The rod of a small water cylinder pushes an artificial finger closed. Lengths count from the pin at the barrel's closed end. With the piston fully in, a rubber plunger lies between 9.0 and 15.0 mm in a 9.6 mm bore. It snaps over a head of 4.4 mm on a neck of 3 mm, and needs support behind it. The rod leaves through a 5.1 mm hole in the cap at 52.7 to 55.4 mm. An eye fitting with a socket 3.6 mm wide and 3.9 mm deep begins at 64 mm and is cemented on. The piston travels 22.8 mm, and the pins are then 94.8 mm apart. The water pushes with up to 29 N. Each year takes 240,000.

The rod works as a strut. I take a 4.8 mm shaft for the cap's hole, with a 1.4 mm slot 1.3 mm deep on two sides, so that the thick section does not sink in moulding. Even if this slotted shaft spanned all 94.8 mm between the pins, it would buckle at about 37 N, above the 29 N load. The barrel stiffens much of that length, so ABS is enough.

A flange, 9.4 mm across and 1.2 mm thick, backs the plunger. In front of it a cross-shaped neck carries the mushroom head. The plunger covers the head completely, so the rod's parting seam never meets the water, and a plain two-part injection mould without slides will do.

At the other end a 3.54 mm peg enters the eye's socket. The rod's shoulder meets the socket's face, so the push passes straight across and not through the cement.

CAD program (CadQuery, mm):

```python
"""Slave rod. It lies along X, counted from the plunger's nose toward the eye; x = 0 is 9 mm from the barrel's pin when the piston is fully in."""

import math
import cadquery as cq

PITCH = 8
DRAFT = 0.6
SLOPE = math.tan(math.radians(DRAFT))
SLAVE = dict(bore=9.6, floor=9, head=4.4, neck=3)
ROD_D = 4.8
FLUTE_W = 1.4
FLUTE_H = 1.3
PLUNGER_L = 4.2
NOSE_L = 1.8
NECK_L = 1.4
NECK_WEB = 2
HEAD_L = 2.4
PISTON_PLAY, FLANGE_T = 0.2, 1.2
PISTON_L = NOSE_L + PLUNGER_L + FLANGE_T
SOCKET_L = 8
PEG_D = 3.6
PEG_L = 3.6
PEG_PLAY = 0.06
KNUCKLE_Z = 11
CRANK = 2


def turned(point, angle, about=(0, 0)):
    """A point (y, z) after a turn toward the palm."""
    c, s = math.cos(math.radians(angle)), math.sin(math.radians(angle))
    return about[0] + point[0] * c + point[1] * s, about[1] - point[0] * s + point[1] * c


def rod_pin(flex):
    return turned((-CRANK, -CRANK), flex, (0, KNUCKLE_Z))


def slave_length(flex):
    return PITCH * math.dist((-CRANK, 0), rod_pin(flex))


SLAVE_IN = slave_length(0)


def rolled(profile):
    """A profile (x, radius) turned about X."""
    return cq.Workplane("XY").polyline(profile).close().revolve(360, (0, 0, 0), (1, 0, 0))


def cross(along_x, along_y, arm, start, length):
    """A cross-shaped bar along X with rounded ends to its arms."""
    plane = cq.Workplane("YZ", origin=(start, 0, 0))
    bar_x = plane.circle(along_x / 2).extrude(length).intersect(plane.rect(along_x + 1, arm).extrude(length))
    bar_y = plane.circle(along_y / 2).extrude(length).intersect(plane.rect(arm, along_y + 1).extrude(length))
    return bar_x.union(bar_y)


def head_profile(size):
    """The mushroom head that holds a plunger: (distance from the flange, radius)."""
    r = size["head"] / 2
    return [(NECK_L, r), (NECK_L + 0.6, r), (NECK_L + HEAD_L, r - 1), (NECK_L + HEAD_L, 0)]


size = SLAVE
closed = SLAVE_IN

r, face, shoulder = (size["bore"] - PISTON_PLAY) / 2, PISTON_L - FLANGE_T, closed - size["floor"] - SOCKET_L
peg, flute, draft = (PEG_D - PEG_PLAY) / 2, (PISTON_L + 3, shoulder - 3), r * SLOPE

rod = rolled([(face, 0), (face + draft, r), (PISTON_L - draft, r), (PISTON_L, ROD_D / 2), (shoulder, ROD_D / 2), (shoulder, peg),
              (shoulder + PEG_L - 0.4, peg), (shoulder + PEG_L, peg - 0.3), (shoulder + PEG_L, 0)])
neck = cross(size["neck"], size["neck"], NECK_WEB, face - NECK_L, NECK_L + draft)
head = rolled([(face - NECK_L, 0), *[(face - x, radius) for x, radius in head_profile(size)]])
piece = rod.union(neck).union(head)

for z in (ROD_D / 2, -ROD_D / 2):
    piece = piece.cut(
        cq.Workplane("XY", origin=(sum(flute) / 2, 0, z))
        .slot2D(flute[1] - flute[0], FLUTE_W)
        .extrude(FLUTE_H, both=True)
    )

result = piece
```
